This is the middle ring of a life-size robot head's white skin, seen at arm's length indoors. Datum: the neck's axis at the lower seam, in mm.

- **Lower ring**, at the datum, 134 wide: M3 threads 46 either side, 79 forward, and 42 either side, 42 back; 4 mm pegs 61 either side, 35 forward.
- **Forehead**, 89 up, 171 wide, wall 2.5: lifts off by hand, must find its place and close without a gap. An M3 screw at each temple, 14 forward and 97 up, holds it. Lifting the head puts 30 N on each. Its two brow bearings, 9 across, lie 94 up and 35.5 either side, and end 83 forward. Its four magnets, 6 across and 3 high, lie flush with the seam: 78 either side, 40 forward, and 62 either side, 50 back.
- **Eyeballs**, 40 across: centres 54 up, 81 forward, 35.5 either side; they turn freely.
- **Eye deck**, underside 7 up: four M3 screws 55 either side, 66 and 6 forward. It slides forward until two forks for 4 mm pegs, 32 either side and 78 forward, stop it.
- **Jaw**, 49 wide at the lip: goes in and out through this ring with its drive, which is 71 wide behind the lip. The lip needs the lower seam open 26 either side, as far as 93 forward.
- **Supply lead**: rises past the lower seam beside its tie, in a way 16 across, 44.5 to the viewer's right and 8 back.
- **Brows' plug**, a six-way JST SM: latches in a window of 18 x 7, 82 up and 73 back.

We build 20 a year.

A visible, closed shape with deep sockets, at 20 a year, suits sintered PA12: no mould, no supports to clean out of the sockets, and no filament lines. The wall is 2.5 mm, and 2 mm behind the sockets.

Each socket is a dish with a 42 mm spherical opening, which leaves 1 mm round the ball. The nose is built on in one piece.

A ledge 3 mm thick runs inward at the lower seam and takes the four screws in 3.6 mm holes. Bosses on it carry the deck's inserts, and two 4 mm pegs stop the deck.

At the top, a lip 7 mm high and 2 mm thick stands 0.5 mm inside the forehead's wall and guides it down; its tapered top edge catches a forehead lowered off line. Four pockets hold magnets that draw the seam shut. The lifting load goes into two 8 mm thick temple lugs with M3 inserts. They lean 5° inward, so the forehead touches them only as it closes.

The model, in FreeCAD:

```python
"""Mid face. z = 0 is the bench under the head's feet, so the brief's datum lies at z = 121; forward is -y."""

import math
import FreeCAD as App
import Part
from FreeCAD import Vector

WALL = 2.5
PLAY = 0.3  # a side, between printed pieces
LEAD_IN = 0.4
INSERT_D = {2: 3, 3: 4, 4: 5.6}  # holes of the heat-set inserts, by thread
INSERT_L = {2: 4, 3: 5, 4: 8}
CROWN_Y, CROWN_Z = -32, 312  # the very top
HEAD_ROWS = [
    (62, 19, -86, -74, -55, 3),
    (65, 29, -93, -69, -35, 3),
    (71, 36, -96, -64, -12, 3),
    (86, 46, -98, -57, 28, 2.9),
    (102, 56, -99, -52, 54, 2.7),
    (121, 67, -100, -47, 69, 2.4),
    (140, 76, -100, -45, 79, 2.3),
    (157, 83, -100, -44, 85, 2.2),
    (175, 84.5, -100, -44, 88, 2.2),
    (210, 85.5, -100, -44, 90, 2.3),
    (245, 84, -98, -42, 86, 2.3),
    (266, 80.5, -93, -40, 77, 2.2),
    (279, 75, -88, -38, 66, 2.2),
    *[(CROWN_Z - 19 * f * f, 59.5 * f, CROWN_Y - 46 * f, CROWN_Y - 4 * f, CROWN_Y + 78 * f, 2.2) for f in (1, 0.8, 0.6, 0.4, 0.25, 0.12, 0.05)],  # a parabolic cap
]
BACK_FULLNESS = 2.6  # exponent of the outline behind its widest line; each row ends with the one for the front
UPPER_SEAM, LOWER_SEAM = 210, 121
SEAM_BEVEL = 0.4
SOCKET_ROWS = [(-87, 50, 35.5, 26), (-89, 47.5, 36.5, 28.5), (-94, 42, 35.5, 31.5), (-102, 37, 33, 34.5)]  # y, centre x, half width, half height
SOCKET_WALL = 2
SOCKET_GAP, SOCKET_BLEND = 1, 2
NOSE_ROWS = [(LOWER_SEAM, 22, 18, 13), (163, 11.5, 10, -0.5)]  # height, width at the face and at the ridge, how far proud
NOSE_ROUND = 2.2
MOUTH_W = 50
LEDGE_W, LEDGE_T = 14, 3
RIM_T, RIM_H, RIM_PLAY = 2, 7, 0.5  # the lip that locates the forehead
RIM_LEAD = (1.2, 3)
BOSS_D = 10
SEAM_SCREWS = [(-46, -79), (46, -79), (-42, 42), (42, 42)]
SEAM_HOLE_D = 3.6  # ISO 273 coarse
SEAM_PEGS = [(-61, -35), (61, -35)]
TEMPLE_AT, TEMPLE_LEAN = (79.5, -14, UPPER_SEAM + 8), 5  # an M3 at each side, over the centre of mass, bears the head if it is carried by the forehead
TEMPLE_W, TEMPLE_LUG_T, TEMPLE_LEAD = 12, 8, 1.5  # the mid face's lugs lean inward, so they meet the forehead's pads only as the seam shuts
MAGNET_D, MAGNET_H = 6, 3  # four pairs of 8 N draw the seam shut; with the temple screws out, 19 N at the grips opens it
MAGNET_BOSS_D, GLUE_WELL_D, GLUE_WELL_H = 12, 3, 0.5
MAGNETS = [(-78, -40), (78, -40), (-62, 50), (62, 50)]
GRIP, GRIP_DEPTH, GRIP_LEDGE = (28, 14), 6, 11  # two finger recesses at the back, each this far from the upper seam
PEG_D = 4
CHEEK_PORT_AT = (55.5, 8, LOWER_SEAM - 5)
EYE_D, EYE_X, EYE_Y, EYE_Z = 40, 35.5, -81, 175
DECK_Z, DECK_T = 128, 6
DECK_SCREWS = [(-55, -66), (55, -66), (-55, -6), (55, -6)]
DECK_PEGS = [(-32, -78), (32, -78)]  # the deck slides forward until these bottom in its two forks
DOCK_AT, DOCK_SIZE, DOCK_T = (0, 73, 203), (26, 14), 2
DOCK_WINDOW = (18, 7)  # the six-way JST SM housing latches in it
BROW_BOSS_D = 9
SIDES = (-1, 1)


def block(x, y, z):
    """A box between two values on each axis."""
    return Part.makeBox(x[1] - x[0], y[1] - y[0], z[1] - z[0], Vector(x[0], y[0], z[0]))


def level(low, high):
    return block((-150, 150), (-150, 150), (low, high))


def rounded(box, length, radius):
    """A box whose edges of one length are rounded."""
    return box.makeFillet(radius, [e for e in box.Edges if abs(e.Length - length) < 0.001])


def loft(wires, ruled=False):
    return Part.makeLoft(wires, True, ruled, False, 8)


def facing(point, normal):
    """A place whose z axis points out of a face."""
    return App.Placement(Vector(*point), App.Rotation(Vector(0, 0, 1), Vector(*normal)))


def places(points, z, way=1):
    return [facing((x, y, z), (0, 0, way)) for x, y in points]


def bores(mouths, d, depth, lead_in=LEAD_IN):
    """Flat-bottomed holes, each with a chamfered mouth."""
    if lead_in:
        tool = Part.makeCylinder(d / 2, depth - lead_in, Vector(0, 0, -depth))
        tool = tool.fuse(Part.makeCone(d / 2, d / 2 + lead_in + 1, lead_in + 1, Vector(0, 0, -lead_in)))
    else:
        tool = Part.makeCylinder(d / 2, depth + 1, Vector(0, 0, -depth))
    return [tool.transformed(mouth.toMatrix()) for mouth in mouths]


def insert_holes(mouths, thread):
    return bores(mouths, INSERT_D[thread], INSERT_L[thread] + 1.5, 0.3)


def pegs(roots, height):
    parts = [
        Part.makeCylinder(PEG_D / 2, height - 0.6),
        Part.makeCone(PEG_D / 2, PEG_D / 2 - 0.6, 0.6, Vector(0, 0, height - 0.6)),
    ]
    return [part.transformed(root.toMatrix()) for root in roots for part in parts]


def both_halves(right):
    return [*right, *[Vector(-p.x, p.y, p.z) for p in reversed(right)]]


def magnet_pockets(way):
    """A magnet that is pushed home lies flush with the seam; spare glue runs into the well under it."""
    mouths = places(MAGNETS, UPPER_SEAM, way)
    return bores(mouths, MAGNET_D + PLAY, MAGNET_H, 0.3) + bores(mouths, GLUE_WELL_D, MAGNET_H + GLUE_WELL_H, 0)


def even(rows, count):
    """Rows at even steps along the profile, on curves that never overshoot the given ones."""
    steps = [math.hypot(b[0] - a[0], b[1] - a[1]) for a, b in zip(rows, rows[1:])]
    rates = [[(v - u) / h for u, v in zip(a, b)] for a, b, h in zip(rows, rows[1:], steps)]
    slopes = [rates[0], *([2 * p * q / (p + q) if p * q > 0 else 0 for p, q in zip(a, b)] for a, b in zip(rates, rates[1:])), rates[-1]]
    out = []
    for i in range(count):
        s, k = i * sum(steps) / (count - 1), 0
        while k < len(steps) - 1 and s > steps[k]:
            s, k = s - steps[k], k + 1
        t, h = s / steps[k], steps[k]
        out.append([(1 + 2 * t) * (1 - t) ** 2 * a + t * (1 - t) ** 2 * h * p + t * t * (3 - 2 * t) * b + t * t * (t - 1) * h * q
                    for a, b, p, q in zip(rows[k], rows[k + 1], slopes[k], slopes[k + 1])])
    return out


def row_at(z):
    return (z, *min(even(HEAD_ROWS, 3000), key=lambda row: abs(row[0] - z))[1:])


def face_y(x, z):
    """Where the front of the skull lies."""
    _, half, front, widest, _, power = row_at(z)
    return widest - (widest - front) * (1 - abs(x / half) ** power) ** (1 / power)


def section(row, inset=0, rise=0):
    """A level outline of the skull: two half superellipses that meet on the widest line."""
    z, half, front, widest, back, fullness = row
    points = []
    for k in range(32):
        across, along = -math.sin(k * math.pi / 16), math.cos(k * math.pi / 16)
        depth, power = (back - widest, BACK_FULLNESS) if along > 0 else (widest - front, fullness)
        reach = (abs(across) ** power + abs(along) ** power) ** (-1 / power)
        points.append(Vector((half - inset) * across * reach, widest + (depth - inset) * along * reach, z + rise))
    curve = Part.BSplineCurve()
    curve.interpolate(Points=points, PeriodicFlag=True, Parameters=[float(k) for k in range(33)])
    return Part.Wire([curve.toShape()])


def skull(depth=0):
    """The solid head, or what lies deeper than depth under its skin."""
    rows, sections = even(HEAD_ROWS, 34), []
    for k, row in enumerate(rows):
        below, above = rows[max(k - 1, 0)], rows[min(k + 1, len(rows) - 1)]
        lean = math.atan2(above[1] - below[1], above[0] - below[0])
        sections.append(section(row, depth * math.cos(lean), depth * math.sin(lean)))
    return loft(sections)


def storey(low, high):
    """The solid head between two heights, bevelled at the seams."""
    ring = skull().common(level(low, high))
    return ring.makeChamfer(SEAM_BEVEL, [e for e in ring.Edges if round(e.CenterOfMass.z, 2) in (LOWER_SEAM, UPPER_SEAM)])


def eye_socket(side, wall=0):
    """A dish whose flat floor runs out through the cheek."""
    outlines = []
    for y, x, half_w, half_h in SOCKET_ROWS:
        centre = Vector(side * x, y + wall, EYE_Z)
        across = Vector(side * (half_w + 0.75 * wall), 0, 0)
        up = Vector(0, 0, side * (half_h + 0.75 * wall))
        if half_w > half_h:
            ellipse = Part.Ellipse(centre + across, centre + up, centre)
        else:
            ellipse = Part.Ellipse(centre + up, centre - across, centre)
        outlines.append(Part.Wire([ellipse.toShape()]))
    return loft(outlines)


def nose():
    outlines = []
    for z, root, ridge, proud in NOSE_ROWS:
        y = face_y(0, z)
        corner, flank = Vector(ridge / 2, y - proud, z), Vector(root / 2, y + 3, z)
        along, across = (flank - corner).normalize(), Vector(-1, 0, 0)
        half_angle = along.getAngle(across) / 2
        reach = NOSE_ROUND / math.tan(half_angle)
        inward = (along + across).normalize()
        middle = corner + inward * (NOSE_ROUND / math.sin(half_angle) - NOSE_ROUND)
        p = both_halves([corner + across * reach, middle, corner + along * reach, flank])
        outlines.append(Part.Wire([
            Part.Arc(p[0], p[1], p[2]).toShape(),
            Part.LineSegment(p[2], p[3]).toShape(),
            Part.LineSegment(p[3], p[4]).toShape(),
            Part.LineSegment(p[4], p[5]).toShape(),
            Part.Arc(p[5], p[6], p[7]).toShape(),
            Part.LineSegment(p[7], p[0]).toShape(),
        ]))
    return loft(outlines)


def grip(way, wall=0):
    """A recess for a fingertip, above the upper seam (way 1) or below it: one finger lifts the forehead, the other holds the head down."""
    skin = row_at(UPPER_SEAM + way * (GRIP_LEDGE + GRIP[1]))[4]
    floor = skin - GRIP_DEPTH - wall
    z = UPPER_SEAM + way * (GRIP_LEDGE + GRIP[1] / 2)
    half_w, half_h = GRIP[0] / 2 + wall, GRIP[1] / 2 + wall
    return rounded(block((-half_w, half_w), (floor, floor + 20), (z - half_h, z + half_h)), 20, 4 + wall)


def temple_lug():
    """A tab round a temple screw that reaches down past the upper seam."""
    lug = block((-TEMPLE_W / 2, TEMPLE_W / 2), (-1.5 * TEMPLE_W, TEMPLE_W / 2), (-TEMPLE_LUG_T, 0))
    lug = rounded(lug, TEMPLE_LUG_T, 4)
    return lug.makeChamfer(TEMPLE_LEAD, [e for e in lug.Edges if abs(e.CenterOfMass.z) < 0.001])


def frame(origin, x, z):
    return App.Placement(Vector(*origin), App.Rotation(x, z.cross(x), z, "ZXY"))


TEMPLES = [
    frame((side * TEMPLE_AT[0], *TEMPLE_AT[1:]), Vector(0, side, 0), Vector(side, 0, 0))
    * App.Placement(Vector(0, 0, 0), App.Rotation(Vector(1, 0, 0), -TEMPLE_LEAN))
    for side in SIDES
]

top, bottom = row_at(UPPER_SEAM), row_at(LOWER_SEAM)
rim_inside, corbel = WALL + RIM_PLAY + RIM_T, TEMPLE_AT[0] - TEMPLE_LUG_T

room = skull(WALL).common(level(LOWER_SEAM + LEDGE_T, UPPER_SEAM + 10))
for side in SIDES:
    room = room.cut(eye_socket(side, SOCKET_WALL))
for x, y in MAGNETS:  # bosses that run out into the wall below
    circles = []
    for z, outward in ((UPPER_SEAM + 12, 0), (UPPER_SEAM - MAGNET_H - 2, 0), (UPPER_SEAM - 24, 16)):
        circles.append(Part.Wire([Part.makeCircle(MAGNET_BOSS_D / 2, Vector(x + math.copysign(outward, x), y, z))]))
    room = room.cut(loft(circles, ruled=True))
for side in SIDES:  # corbels under the temple lugs
    outline = [(corbel, UPPER_SEAM + 12), (corbel, UPPER_SEAM - 12), (corbel + 20, UPPER_SEAM - 36), (corbel + 20, UPPER_SEAM + 12), (corbel, UPPER_SEAM + 12)]
    near = TEMPLE_AT[1] - TEMPLE_W / 2 - 1
    profile = Part.Face(Part.makePolygon([Vector(side * x, near, z) for x, z in outline]))
    room = room.cut(profile.extrude(Vector(0, TEMPLE_W + 2, 0)))
for x, y in DECK_SCREWS:
    room = room.cut(Part.makeCylinder(BOSS_D / 2, DECK_Z - LOWER_SEAM, Vector(x, y, LOWER_SEAM)))
room = room.cut(grip(-1, SOCKET_WALL))
# shelf for the brows' plug
dock_x, dock_y, dock_z = DOCK_AT
shelf = block(
    (dock_x - DOCK_SIZE[0] / 2, dock_x + DOCK_SIZE[0] / 2),
    (dock_y - DOCK_SIZE[1] / 2, dock_y + 1.5 * DOCK_SIZE[1]),
    (dock_z - DOCK_T, dock_z),
)
window = block(
    (dock_x - DOCK_WINDOW[0] / 2, dock_x + DOCK_WINDOW[0] / 2),
    (dock_y - DOCK_WINDOW[1] / 2, dock_y + DOCK_WINDOW[1] / 2),
    (dock_z - DOCK_T, dock_z),
)
room = room.cut(rounded(shelf, DOCK_T, 3).cut(window))

rim = loft([section(top, WALL + RIM_PLAY + inset, rise) for inset, rise in ((0, 0), (0, RIM_H - RIM_LEAD[1]), (RIM_LEAD[0], RIM_H))], ruled=True)
for x, y in MAGNETS:
    rim = rim.cut(Part.makeCylinder(MAGNET_BOSS_D / 2 + 2, RIM_H, Vector(x, y, UPPER_SEAM)))
for side in SIDES:
    x, y = side * TEMPLE_AT[0], TEMPLE_AT[1]
    rim = rim.cut(block((x - TEMPLE_W / 2, x + TEMPLE_W / 2), (y - TEMPLE_W / 2 - 4, y + TEMPLE_W / 2 + 4), (UPPER_SEAM, UPPER_SEAM + RIM_H)))
for side in SIDES:
    rim = rim.cut(block((side * EYE_X - BROW_BOSS_D, side * EYE_X + BROW_BOSS_D), (-110, EYE_Y), (UPPER_SEAM, UPPER_SEAM + RIM_H)))
rim = rim.fuse(Part.Face(section(top, WALL / 2)).extrude(Vector(0, 0, -6)))
rim = rim.cut(loft([section(top, WALL - 0.7, -6), section(top, rim_inside, -2), section(top, rim_inside, RIM_H)], ruled=True))
for side in SIDES:
    rim = rim.cut(eye_socket(side, SOCKET_WALL / 2))

face = storey(LOWER_SEAM, UPPER_SEAM)
for side in SIDES:
    face = face.cut(eye_socket(side))
skin = max(face.Faces, key=lambda f: f.Area)
openings = [wire for wire in skin.Wires if wire.BoundBox.YMax < 0]
face = face.makeFillet(SOCKET_BLEND, [edge for opening in openings for edge in opening.Edges])
face = face.fuse(nose())
face = face.cut(room)
face = face.fuse(rim)
for temple in TEMPLES:
    face = face.fuse(temple_lug().transformed(temple.toMatrix()))
face = face.cut(insert_holes(TEMPLES, 3))
face = face.cut(Part.Face(section(bottom, LEDGE_W)).extrude(Vector(0, 0, LEDGE_T)))
face = face.cut(block((-MOUTH_W / 2 - 1, MOUTH_W / 2 + 1), (bottom[2] + LEDGE_W / 2, 0), (LOWER_SEAM, LOWER_SEAM + LEDGE_T)))  # way of the jaw
# room for the supply lead and its tie
face = face.cut(Part.makeCylinder(8, LEDGE_T, Vector(CHEEK_PORT_AT[0] - 11, CHEEK_PORT_AT[1], LOWER_SEAM)))
for side in SIDES:
    face = face.cut(Part.makeSphere(EYE_D / 2 + SOCKET_GAP, Vector(side * EYE_X, EYE_Y, EYE_Z)))
face = face.cut(grip(-1))
for x, y in DECK_PEGS:  # lugs of the ledge, under the deck's pegs
    a, b = Vector(x - PEG_D, y - 6, LOWER_SEAM), Vector(x + PEG_D, y - 6, LOWER_SEAM)
    c, d = Vector(x + PEG_D, y, LOWER_SEAM), Vector(x - PEG_D, y, LOWER_SEAM)
    slot = Part.Wire([
        Part.Arc(a, Vector(x, y - 6 - PEG_D, LOWER_SEAM), b).toShape(),
        Part.LineSegment(b, c).toShape(),
        Part.Arc(c, Vector(x, y + PEG_D, LOWER_SEAM), d).toShape(),
        Part.LineSegment(d, a).toShape(),
    ])
    face = face.fuse(Part.Face(slot).extrude(Vector(0, 0, DECK_Z - LOWER_SEAM - 0.5)))
face = face.fuse(pegs(places(DECK_PEGS, DECK_Z - 0.5), DECK_T))
face = face.cut(magnet_pockets(1))
face = face.cut(bores(places(SEAM_SCREWS, LOWER_SEAM, -1), SEAM_HOLE_D, LEDGE_T + 1))
face = face.cut(bores(places(SEAM_PEGS, LOWER_SEAM, -1), PEG_D + 2 * PLAY, LEDGE_T + 1))
face = face.cut(bores(places(DECK_SCREWS, DECK_Z), INSERT_D[3], DECK_Z - LOWER_SEAM + 1, 0.3))

unify = Part.ShapeUpgrade.UnifySameDomain(face)
unify.build()
result = unify.shape()
Part.show(result)
```
